- Job: carry the hand or another tool on the last joint of a robot arm, and cover that joint's front.
- Datum: the joint's output face, z = 0, tool side positive.
- Joint output: 44 mm disc, eight M4 threads on a 36 mm circle, and a 3 mm dowel on the same circle standing 3.5 mm proud, midway between two threads.
- Behind it the fixed joint body is up to 66 mm across, with bare screw heads, as far as the arm casting: 72 mm across, its rim at z = -30. The flange turns against it.
- Tool face at z = 17, to ISO 9409-1-50-4-M6: outside 63, pilot 31.5 H7, four M6 and a 6 mm pin on a 50 mm circle.
- Two cables, 3.4 and 2.5 mm thick, pass along the axis.
- Load: 3.5 kg at the tool face besides the hand; 37 N m peak about the axis.
- Indoors, wiped down. 200 a year.

Everything here is round about one axis, so I turn it from 6061 bar, drill it on the mill and anodise it.

A 2 mm deep recess centres it on the 44 mm output. Eight M4 screws sit in counterbores with 7 mm of metal under their heads. At about 4 kN each and a friction of 0.15 they hold 8 × 4,000 × 0.15 × 0.018 = 86 N m, against the 37 asked. The dowel therefore only sets the angle, and its hole has 0.1 mm of play.

The counterbores cut into the tool pilot's wall and leave about half of it, in eight lands. That is the price of a face only 17 mm from the joint.

A skirt 72 mm outside and 67.5 inside runs back over the joint's body and screw heads. It ends 0.5 mm short of the casting, so the seam is narrow and nothing rubs. The M6 threads are 11 mm deep, and a 14 mm hole passes the cables.

CAD program (build123d, mm):

```python
"""Tool flange."""

import math
from collections import namedtuple
from types import SimpleNamespace as Sizes
from build123d import *

WRIST_OFFSET, WRIST_LENGTH = 76, 97
PITCH = {2: 0.4, 2.5: 0.45, 3: 0.5, 4: 0.7, 5: 0.8, 6: 1, 8: 1.25, 10: 1.5}
TAP_DRILL = {2: 1.6, 2.5: 2.05, 3: 2.5, 4: 3.3, 5: 4.2, 6: 5, 8: 6.8, 10: 8.5}
CLEARANCE = {2: 2.4, 2.5: 2.9, 3: 3.4, 4: 4.5, 5: 5.5, 6: 6.6, 8: 9, 10: 11}
COUNTERBORE = {3: 6.5, 4: 8, 5: 10, 6: 11, 8: 15}
SUNK_HEAD = 2.24  # a countersunk head, in diameters
SLIP = 0.04
LEAD_IN = 0.5
SEAM = 0.5  # between covers, and between links that turn on each other
UP = (0, 0, 1)
Bore = namedtuple("Bore", "at way d depth kind mouth through", defaults=("drill", None, True))


def circle_of(d, count, start=0.0, x=0.0, y=0.0):
    """Points on a bolt circle."""
    turns = [math.radians(start + 360 * k / count) for k in range(count)]
    return [(x + d / 2 * math.cos(a), y + d / 2 * math.sin(a)) for a in turns]


def face_at(origin, normal, x_dir=None):
    """A face to drill from or to screw against: its z points out of the work."""
    return Plane(origin, x_dir or ((0, 1, 0) if abs(normal[0]) > 0.9 else (1, 0, 0)), normal)


def level(z, way=1):
    """The face at height z that looks up (1) or down (-1)."""
    return face_at((0, 0, z), (0, 0, way))


def bores(face, spots, d, depth, kind="drill", mouth=None, through=True):
    return [Bore(face.from_local_coords((*p, 0)), -face.z_dir, d, depth, kind, mouth, through) for p in spots]


def clear(face, spots, thread, depth, sunk=None):
    """Through holes for screws. sunk: the depth of a counterbore, or 0 for a countersink."""
    mouth = None if sunk is None else (COUNTERBORE[thread], sunk) if sunk else (SUNK_HEAD * thread + 0.1, 0)
    return bores(face, spots, CLEARANCE[thread], depth, mouth=mouth)


def tapped(face, spots, thread, depth, through=False):
    return bores(face, spots, thread, depth, "tap", through=through)


def drill(holes):
    """Cuts the holes from the part in hand. A blind thread's core hole goes three pitches further."""
    tools = []
    for hole in holes:
        section = [(hole.d / 2, -0.5), (hole.d / 2, hole.depth)]
        if hole.mouth:
            wide, deep = hole.mouth[0] / 2, hole.mouth[1]
            section[:1] = [(wide, -0.5), (wide, deep), (hole.d / 2, deep)] if deep else [(wide + 0.5, -0.5), (hole.d / 2, wide - hole.d / 2)]
        if hole.kind == "tap" and not hole.through:
            section += [(TAP_DRILL[hole.d] / 2, hole.depth + extra) for extra in (0, 3 * PITCH[hole.d])]
        tool = Solid.revolve(half_section([(0, -0.5), *section, (0, section[-1][1])]), 360, Axis.Z)
        tools.append(tool.moved(Plane(hole.at, z_dir=hole.way).location))
    add(tools, mode=Mode.SUBTRACT)


def chamfered(points):
    """The corners of a closed outline, with each (r, z, chamfer) broken by that much."""
    out = []
    for k, p in enumerate(points):
        if len(p) == 2:
            out.append(p)
            continue
        for q in (points[k - 1], points[(k + 1) % len(points)]):
            share = p[2] / math.dist(p[:2], q[:2])
            out.append((p[0] + (q[0] - p[0]) * share, p[1] + (q[1] - p[1]) * share))
    return out


def half_section(points):
    """The face that is revolved about z: (r, z) corners, or (r, z, chamfer)."""
    return Face(Wire.make_polygon([(r, 0, z) for r, z in chamfered(points)]))


MOTOR_50 = Sizes(name="50 x 14, bore 26, 0.42 N m, 48 V 3.5 A", od=50, stack=14, length=22, air=35, bore=26, rim=1.6, grams=(113, 49))
MOTOR_50_LONG = Sizes(name="50 x 26, bore 26, 0.8 N m, 48 V 6.7 A", od=50, stack=26, length=33, air=35, bore=26, rim=1.6, grams=(190, 82))
ARM_DRIVE = Sizes(name="Arm", frame="Arm", motor=MOTOR_50_LONG, body=54, bearing=(20, 27, 4), bearing_name="6704", seal=(20, 26, 4), shaft_bore=15, tube=14, tube_seal=(14, 20, 3), wave=10,
                  brake=(50, 12), brake_nm=1, brake_watts=6, brake_grams=120, pcd=43, screw=(2.5, 30), spacer=6, board=53, ring=30, track=11.25, encoder="iC-MU", amps=10)
WRIST_DRIVE = Sizes(**vars(ARM_DRIVE) | {"name": "Wrist", "motor": MOTOR_50})
SIZE_17 = Sizes(name="Size 17", gear="Size 17", series="slim cup", drive=WRIST_DRIVE, ratio=100, rated=27, peak=37, speed=180, flange=66, nose=53, output=44, cup=43, cup_depth=11, pilot=53, front=16, grip=10, foot=4,
                mount=(60, 8, 3), mount_length=20, out=(36, 8, 4), dowel=3, grams=(270, 150, 50))
OUTPUT_PILOT = 2


def seat(size):
    """How far the link's seat lies behind the output face."""
    return size.front + size.grip + size.foot


def output_spots(size):
    return circle_of(*size.out[:2], 180 / size.out[1])


def output_dowel(size):
    return [(size.out[0] / 2, 0)]


SLEEVE_WALL = 2.25
WRIST_BRIDGE = Sizes(name="Wrist", size=SIZE_17, d=72, length=WRIST_OFFSET, seam=8, inner=39, outer=60, edge=13, leg_pcd=52, turn=90, mark=180, sunk=-1, top=10)
TOOL_SEAT = 50  # along the joint's axis, from the arm casting's elbow to its rim; the skirt ends SEAM short of that
WRIST_ELBOW = Sizes(
    rows=[(36, -44, -36, -44, 36), (36, -40.5, -36, -31, 36), (36.3, -38.6, -36.5, -6, 36), (37.3, -37.3, -28, 27, 36.5), (39, -36.3, -2, 36, 36), (42, -36, 26, 36, 36), (47, -36, 47, 36, 36), (54, -36, 54, 36, 36)],
    d=72, end=TOOL_SEAT, seat=TOOL_SEAT, seam=None, size=SIZE_17, leg=WRIST_BRIDGE.inner, leg_d=72, bridge=WRIST_BRIDGE)
TOOL_D, TOOL_PILOT, TOOL_PCD, TOOL_PIN = 63, 31.5, 50, 6
TOOL_HEIGHT = WRIST_LENGTH - TOOL_SEAT - seat(SIZE_17)
TOOL_FLOOR = 7


def tool_flange_section():
    """z = 0 lies on the last joint's output."""
    r, pilot, skirt = WRIST_ELBOW.d / 2, (SIZE_17.output + SLIP) / 2, SEAM - seat(SIZE_17)
    return [(7, 0), (pilot, 0), (pilot, -OUTPUT_PILOT, 0.3), (r - SLEEVE_WALL, -OUTPUT_PILOT), (r - SLEEVE_WALL, skirt), (r, skirt, 0.3), (r, TOOL_HEIGHT - 7, 2), (TOOL_D / 2, TOOL_HEIGHT - 7), (TOOL_D / 2, TOOL_HEIGHT, LEAD_IN),
            (TOOL_PILOT / 2, TOOL_HEIGHT, LEAD_IN), (TOOL_PILOT / 2, TOOL_HEIGHT - 6), (7, TOOL_HEIGHT - 6, 1)]


def tool_flange_holes():
    top = level(TOOL_HEIGHT)
    holes = clear(top, output_spots(SIZE_17), 4, TOOL_HEIGHT, TOOL_HEIGHT - TOOL_FLOOR) + [Bore(Vector(*output_dowel(SIZE_17)[0], 0), Vector(UP), SIZE_17.dowel + 0.1, 5, through=False)]
    return holes + tapped(top, circle_of(TOOL_PCD, 4, 45), 6, 11) + bores(top, [(TOOL_PCD / 2, 0)], TOOL_PIN, 6, "ream", through=False)


section = tool_flange_section()
holes = tool_flange_holes()

with BuildPart() as piece:
    revolve(half_section(section), Axis.Z)
    if holes:
        drill(holes)

result = piece.part
```
